- Closes the top of a 3 m uncrewed survey boat and carries its hatches, aerials and switches.
- Datum: mid-length (y aft), centre line, ground (z).
- Hull rim, which it must cover: top edge z = 378; outer half-breadth about 106 at y = -1300, 481 at -370, 898 at 860; transom at y = 1484.
- Countersunk 4.2 mm screws with 8.2 mm heads hold the skirt to the hull; a rub rail is bonded over those on the sides, from z = 352 to 382.
- Bulkhead stops at x = ±300, z = 793, y = 480 and 1320.
- On top: a flat platform from y = 395 to 1390, up to 766 wide, with 50 kg at y = 550; 1470 N in a 3 g slam.
- A battery of 260 × 380 × 220 passes in at y = 140; hands reach equipment at y = 995.
- Eyes on 16 mm sleeves at (0, -1338) and (±795, 1378); whip aerial at y = -1049; two M12 aerials; one 4 mm cable.
- Six fittings with 22 mm threads on the transom.
- Sun, spray, boots. One per boat, 20 yearly.

The platform and both hatches need a flat, so the middle of the deck is a level spine at z = 800 from y = -200 to 1368, where the transom's rounded edge begins. From there the surface falls over a slope and a wing to a skirt that ends at z = 356, 22 mm below the hull's edge. The folds stiffen a shell that is only 6.75 mm thick, and water runs off them. The platform's last 22 mm overhang the level; its adhesive ends at y = 1360, still on the flat.

It is ASA sheet, formed over a one-sided tool: weatherproof as it comes, and quick enough at this volume. The skirt has 4 degrees of draft and the transom leans 14.5 degrees, so the shell lifts straight off. The nose is round because sheet won't draw into a sharp point.

Both hatch openings are 430 mm square with 30 mm corners; the battery passes with 50 mm to spare on its long side. The 29 seam holes are countersunk to 8.6 mm, which keeps the screw heads just below the surface. Six blind 5 mm pilots mark places for survey gear.

CAD program (FreeCAD, mm):

```python
"""Deck."""

import math
import FreeCAD as App
import Part
from FreeCAD import Vector

LENGTH = 3000
SIDES = (1, -1)  # port, starboard
DECK_TOP = 800  # the flat of the spine
DECK_EDGE = 356  # lower edge of the deck's skirt
HULL_EDGE = 378  # upper edge of the hull, inside the skirt
DECK_WALL = 6.75
DRAFT = 4
RUN_ON = 40  # each skin runs on past its trim line, as on its tool
DECK_RAKE = 14.5  # of the transom
STATIONS = 72
RIM = [(-1470, 6, 392), (-1300, 118, 397), (-1140, 213, 400), (-960, 302, 400), (-780, 371, 400), (-580, 430, 400), (-370, 492, 400), (-150, 571, 400),
       (80, 674, 400), (330, 808, 400), (460, 863, 400), (600, 894, 400), (860, 908, 400), (1200, 897, 400), (1540, 870, 400)]  # skirt, with its knuckle
CROWN = [(-1470, 0, 396), (-1340, 0, 442), (-1050, 0, 536), (-700, 0, 660), (-430, 0, 756), (-200, 0, DECK_TOP), (1540, 0, DECK_TOP)]
SHOULDER = [(-1470, 2, 396), (-1340, 42, 440), (-1050, 125, 528), (-700, 215, 645), (-430, 283, 746), (-200, 320, DECK_TOP), (1540, 340, DECK_TOP)]
SPINE = [(-1470, 3, 395), (-1340, 74, 436), (-1210, 138, 466), (-1080, 198, 496), (-940, 247, 532), (-670, 315, 622), (-400, 355, 726), (-220, 380, 768), (0, 408, 788),
         (480, 450, DECK_TOP), (780, 467, DECK_TOP), (1080, 473, DECK_TOP), (1540, 470, DECK_TOP)]
VALLEY = [(-1470, 4, 394), (-1330, 88, 418), (-1180, 168, 428), (-1020, 242, 440), (-850, 298, 456), (-690, 340, 478), (-520, 380, 505), (-350, 414, 535), (-160, 453, 565),
          (230, 542, 622), (460, 596, 642), (720, 642, 657), (1000, 663, 665), (1540, 668, 670)]
WING = [(-1470, 5, 393), (-1330, 94, 408), (-1180, 180, 414), (-1020, 258, 420), (-830, 326, 428), (-650, 376, 442), (-470, 427, 460), (-280, 489, 483), (-90, 560, 510),
        (100, 646, 540), (310, 752, 572), (420, 802, 589), (530, 833, 603), (770, 856, 630), (1050, 860, 642), (1540, 852, 650)]
DECK_BLENDS = (300, 300, 18, 14, 20, 22)  # how far each crease is rounded to either side; the sheet needs these radii
NOSE = (-1180, -1390)  # between these stations the creases run out into a round nose
RIM_SCREW_Y, RIM_SCREW_Z = [250 * k - 1150 for k in range(11)], 367  # through skirt, sealant and hull, under the rail
TRANSOM_SCREW_X = [250 * k - 750 for k in range(7)]  # at the same height
RIM_COUNTERSINK = 8.6
HATCH_Y = (140, 995)
OPENING, OPENING_R = 430, 30
EYES = [(0, -1338, 90), (795, 1378, 90), (-795, 1378, 0)]  # x, y and the turn of the ring
EYE_SLEEVE = (12.5, 16, 11)  # the eye is tightened on it, and not on the deck
WHIP_AT = (0, -1049)
BASE_SCREWS = [App.Placement(Vector(36 * math.cos(math.radians(a)), 36 * math.sin(math.radians(a)), 0), App.Rotation()) for a in (-90, 30, 150)]
WHIP_HOLE = 20
ROD_AT = (-430, 1286)
STUB_AT = (-434, 890)
GROMMET_AT, GROMMET_HOLE = (-395, 320), 14
SPARE_HOLES = [(-418, 258), (-379, 285), (-382, 241), (-10, -177), (-50, -292), (62, -272)]  # blind pilot holes for survey gear
SPARE_D, SPARE_DEPTH = 5, 4
PANEL_THREAD = 22  # M22 x 1.5
TRANSOM = {"stop": (0, 640), "isolator": (150, 590), "charge": (-110, 590), "vent": (-200, 660), "outlet": (220, 480), "payload": (-200, 540)}  # x and z


def fair(line, y):
    """Where a line passes station y, as half-breadth + height * 1j, on a curve that never overshoots its points."""
    k = min(max(sum(point[0] < y for point in line) - 1, 0), len(line) - 2)
    h = line[k + 1][0] - line[k][0]
    t = (y - line[k][0]) / h

    def value(i):
        before, here, after = ((line[n + 1][i] - line[n][i]) / (line[n + 1][0] - line[n][0]) for n in (max(k - 1, 0), k, min(k + 1, len(line) - 2)))
        p, q = (2 * a * here / (a + here) if a * here > 0 else 0 for a in (before, after))
        return line[k][i] + h * t * (here * t * (3 - 2 * t) + (1 - t) * (p * (1 - t) - q * t))

    return complex(value(1), value(2))


def ease(y, start, end):
    t = min(max((y - start) / (end - start), 0), 1)
    return t * t * (3 - 2 * t)


def rim(y, inward):
    """Half-breadth of a line that runs that far inside the skirt's lower edge."""
    return fair(RIM, y).real - inward * math.hypot(1, (fair(RIM, y + 20).real - fair(RIM, y - 20).real) / 40)


def nosed(corners, y, foot):
    """Toward the stem the corners move onto a quarter ellipse that stands on the point foot."""
    step, share = math.radians(90 - DRAFT) / (len(corners) - 0.5), ease(y, *NOSE)
    rounded = [complex(foot.real * math.sin(k * step), (corners[0].imag - foot.imag) * math.cos(k * step)) / math.cos(step / 2) + foot.imag * 1j for k in range(len(corners))]
    return [c + (r - c) * share for c, r in zip(corners, rounded)]


def deck_corners(y):
    def skirt(z):
        return complex(rim(y, (z - DECK_EDGE) * math.tan(math.radians(DRAFT))), z)

    corners = [fair(line, y) for line in (CROWN, SHOULDER, SPINE, VALLEY, WING)] + [skirt(fair(RIM, y).imag)]
    return nosed(corners, y, skirt(HULL_EDGE + 3)) + [skirt(DECK_EDGE - RUN_ON)]


def tilted(y, z, way, lean):
    normal = Vector(0, way * math.cos(math.radians(lean)), math.sin(math.radians(lean)))
    return App.Placement(Vector(0, y, z), App.Rotation(Vector(-way, 0, 0), Vector(), normal, "ZXY"))


# the planes of nose and transom, each with the radius of its edge
ENDS = ((tilted(-1438, DECK_EDGE, -1, DRAFT), 23), (tilted(LENGTH / 2, DECK_EDGE, 1, DECK_RAKE), 22))


def on_section(strip, t, y):
    """A point of the section at y. Even strips are the rounded creases, odd ones the facets between; t runs across."""
    c = deck_corners(y)
    c.append(-c[1].conjugate())

    def tangent_point(k, toward):
        if k == len(DECK_BLENDS):
            return c[k]
        room = 0.48 * min(abs(c[k - 1] - c[k]), abs(c[k + 1] - c[k]))
        return c[k] + (c[toward] - c[k]) / abs(c[toward] - c[k]) * (DECK_BLENDS[k] ** -4 + room ** -4) ** -0.25

    k = strip // 2
    if strip % 2:
        return tangent_point(k, k + 1) * (1 - t) + tangent_point(k + 1, k) * t
    a, b = tangent_point(k, k - 1), tangent_point(k, k + 1)
    turn = (b - c[k]) / (c[k] - a)
    weights = ((1 - t) ** 2, 2 * t * (1 - t) * math.cos(math.atan2(turn.imag, turn.real) / 2), t * t)
    return (a * weights[0] + c[k] * weights[1] + b * weights[2]) / sum(weights)


def on_skin(strip, t, y):
    """That point in space, and the outward normal there."""
    p = on_section(strip, t, y)
    across, along = on_section(strip, t + 1e-4, y) - p, (on_section(strip, t, y + 0.01) - p) * 100
    out = across / abs(across) * 1j
    return Vector(p.real, y, p.imag), Vector(out.real, -(along * out.conjugate()).real, out.imag).normalize()


def seat(x, y):
    """The place on the skin at x, y, with z pointing out of the boat and y aft."""
    low, high = 0, 2 * len(DECK_BLENDS)
    for _ in range(40):
        middle = (low + high) / 2
        low, high = (middle, high) if on_section(int(middle), middle % 1, y).real < abs(x) else (low, middle)
    side = (x > 0) - (x < 0)
    point, normal = (Vector(v.x * side, v.y, v.z) for v in on_skin(int(low), low % 1, y))
    return App.Placement(point, App.Rotation(Vector(0, 1, 0).cross(normal), Vector(), normal, "ZXY"))


def on_skirt(side, y, z):
    """The place on the deck's skirt at that station and height."""
    strip = 2 * len(DECK_BLENDS) - 1
    top, foot = (on_section(strip, t, y).imag for t in (0, 1))
    point, normal = (Vector(side * v.x, v.y, v.z) for v in on_skin(strip, (top - z) / (top - foot), y))
    return App.Placement(point, App.Rotation(Vector(0, 0, 1), normal))


def transom(x, z):
    plane = ENDS[1][0]
    return plane * App.Placement(Vector(-x, (z - plane.Base.z) / math.cos(math.radians(DECK_RAKE)), 0), App.Rotation())


def skin_lines():
    """For each strip, five fore-and-aft lines of (point, normal), which end where the rounded edges of nose and transom begin."""
    def end(strip, t, plane, radius):
        origin, out = plane.Base, plane.Rotation.multVec(Vector(0, 0, 1))
        y = origin.y - math.copysign(radius, origin.y)
        for _ in range(20):
            p, n = on_skin(strip, t, y)
            y -= ((p - n * radius - origin).dot(out) + radius) * out.y
        return y

    def line(strip, t):
        bow, stern = (end(strip, t, *e) for e in ENDS)
        return [on_skin(strip, t, bow + (stern - bow) * k / STATIONS) for k in range(STATIONS + 1)]

    strips = []
    for strip in range(2 * len(DECK_BLENDS)):
        strips.append([strips[-1][-1] if strips and not j else line(strip, j / 4) for j in range(5)])
    return strips


def enclosed(faces):
    """The solid that these faces enclose."""
    skin = Part.makeCompound(faces)
    skin.sewShape()
    solid = Part.makeSolid(skin.Shells[0])
    if not solid.isValid():
        solid.fix(1e-7, 1e-7, 1e-7)
    return solid


def spline(points):
    curve = Part.BSplineCurve()
    curve.interpolate(Points=points, Parameters=[0.0, 1.0, 2.0, 3.0, 4.0])
    return curve.toShape()


def body(strips, inset):
    """The solid that lies that far inside the skin: lofts for nose, length and transom, between two flat ends."""
    def wire(place):
        half = [[place(line) for line in strip] for strip in strips]
        other = [[Vector(-p.x, p.y, p.z) for p in run[::-1]] for run in half[:0:-1]]
        half[0][0] = other[-1][-1]
        edges = [spline(run) for run in other + half]
        return Part.Wire(edges + [Part.LineSegment(half[-1][-1], other[0][0]).toShape()])

    def rounded(row, plane, radius, share):
        out = plane.Rotation.multVec(Vector(0, 0, 1))

        def place(line):
            p, n = line[row]
            turn = math.acos(n.dot(out))
            return p - n * radius + (n * math.sin(turn * (1 - share)) + out * math.sin(turn * share)) * ((radius - inset) / math.sin(turn))
        return wire(place)

    length = [wire(lambda line: line[row][0] - line[row][1] * inset) for row in range(STATIONS + 1)]
    ends = [[length[row]] + [rounded(row, *e, k / 6) for k in range(1, 7)] for row, e in zip((0, STATIONS), ENDS)]
    faces = []
    for wires in [length[k:k + 5] for k in range(0, STATIONS, 4)] + ends:
        faces += Part.makeLoft(wires, False, False, False, 8).Faces
    return enclosed(faces + [Part.Face(wires[-1]) for wires in ends])


def trimmed(strips, inset, z):
    """That solid, cut off at a height, and the face of the cut."""
    half = body(strips, inset).cut(Part.makeBox(2400, 3600, 200, Vector(-1200, -1800, z - 200)))
    return half, max((face for face in half.Faces if abs(face.CenterOfMass.z - z) < 1e-4), key=lambda face: face.Area)


def shell(z):
    """The skin and its inner face, joined by the edge that is trimmed at that height."""
    strips = skin_lines()
    halves = [trimmed(strips, inset, z) for inset in (0, DECK_WALL)]
    edge = Part.makeFace([cut.OuterWire for _, cut in halves], "Part::FaceMakerBullseye")
    solid = enclosed([face for half, cut in halves for face in half.Faces if not face.isSame(cut)] + edge.Faces)
    # the flat of the spine becomes one plane
    unify = Part.ShapeUpgrade.UnifySameDomain(solid)
    unify.build()
    return unify.shape()


EYE_SEATS = [seat(x, y) for x, y, _ in EYES]
RIM_SCREWS = [on_skirt(side, y, RIM_SCREW_Z) for side in SIDES for y in RIM_SCREW_Y]
TRANSOM_SCREWS = [transom(x, RIM_SCREW_Z) for x in TRANSOM_SCREW_X]
SEAM_SCREWS = RIM_SCREWS + TRANSOM_SCREWS
WHIP_SEAT, GROMMET_SEAT = seat(*WHIP_AT), seat(*GROMMET_AT)
AERIALS = [seat(*ROD_AT), seat(*STUB_AT)]
THROUGH = 12
DECK_HOLES = ([(place, EYE_SLEEVE[1] + 0.5, THROUGH + 4) for place in EYE_SEATS] + [(place, 12.5, THROUGH) for place in AERIALS]
              + [(WHIP_SEAT, WHIP_HOLE, THROUGH + 4)] + [(WHIP_SEAT * screw, 3.4, THROUGH) for screw in BASE_SCREWS]
              + [(GROMMET_SEAT, GROMMET_HOLE, THROUGH + 4)] + [(transom(*at), PANEL_THREAD + 0.5, THROUGH + 6) for at in TRANSOM.values()]
              + [(seat(*at), SPARE_D, SPARE_DEPTH) for at in SPARE_HOLES])


def turned(profile):
    """A solid of revolution about z, from points (diameter, z)."""
    points = [Vector(d / 2, 0, z) for d, z in profile]
    return Part.Face(Part.makePolygon(points + points[:1])).revolve(Vector(0, 0, 0), Vector(0, 0, 1), 360)


def drills(holes):
    return [Part.makeCylinder(d / 2, depth + 2, Vector(0, 0, -depth)).transformed(place.toMatrix()) for place, d, depth in holes]


def countersunk(places, sink):
    """Holes of 4.5 with a countersink of 90 degrees."""
    cutter = turned([(0, -8), (4.5, -8), (4.5, (4.5 - sink) / 2), (sink + 1, 0.5), (0, 0.5)])
    return [cutter.transformed(place.toMatrix()) for place in places]


def hatch(y):
    """The rounded opening of a hatch."""
    box = Part.makeBox(OPENING, OPENING, 40, Vector(-OPENING / 2, y - OPENING / 2, DECK_TOP - 20))
    return box.makeFillet(OPENING_R, [e for e in box.Edges if e.BoundBox.ZLength > 1])


deck = shell(DECK_EDGE)
deck = deck.cut([hatch(y) for y in HATCH_Y])
deck = deck.cut(drills(DECK_HOLES) + countersunk(SEAM_SCREWS, RIM_COUNTERSINK))

result = deck
Part.show(result)
```
